- One of a facing pair that hold the pin of a gas spring's eye inside a hollow bar.
- Datum: the bar's outer side face, on the pin's axis. The bar is 40 mm wide, and its wall has a 16 mm hole chamfered to 20 mm.
- The eye is 10 mm wide, in the middle of the bar, and needs 0.3 mm of room each side.
- The hardened pin is 8 mm across and ends 2.8 mm below the datum. A button screw in each end, 9.5 mm across and 2.75 mm high, keeps it in.
- The screws must not draw the bar's walls together, nor stand out.
- Load: 1,400 N on the pin, shared by the pair, with slow turning.
- 120 a year.

Each boss runs from the bar's face right up to the eye: 14.7 mm, which leaves a 10.6 mm gap for the 10 mm eye. The pin is then held close to its load and hardly bends.

A recess 10 mm wide and 3 mm deep takes the screw's head below the bar's face. Its floor is 0.2 mm short of the head, because the pin is slightly longer than the seats. The screws so tighten on the pin and not on the bar's walls.

What remains is a seat 11.7 mm long. Half the load on it, 700 N over 8 x 11.7 mm, is 7.5 MPa, low enough for a greased pin in plain S355 without a bush.

The outside is 15.9 mm, to slip into the 16 mm hole and be welded in its chamfer. The boss is turned from bar; the pair is reamed in line after welding.

The part in CadQuery (millimetres):

```python
"""Strut boss."""

import cadquery as cq

LEAD = 0.5  # lead-in chamfer of seats and shaft ends
BAR_W = 40
ANCHOR_D = 8
STRUT_EYE = 10
STRUT_BOSS_D, STRUT_GAP, STRUT_HEADS = 16, STRUT_EYE + 0.6, (10, 3)  # the rod's eye lies between two welded bosses, whose 11.7 long seats take its 1400 N at 7.5 MPa

STRUT_BOSS_L = (BAR_W - STRUT_GAP) / 2

r, (head, deep) = STRUT_BOSS_D / 2 - 0.05, STRUT_HEADS
boss = (
    cq.Workplane("XY")
    .circle(r)
    .extrude(-STRUT_BOSS_L)
    .faces("<Z")
    .edges()
    .chamfer(LEAD)
    .faces(">Z")
    .workplane(origin=(0, 0, 0))
    .cboreHole(ANCHOR_D, head, deep)
)

result = boss
```
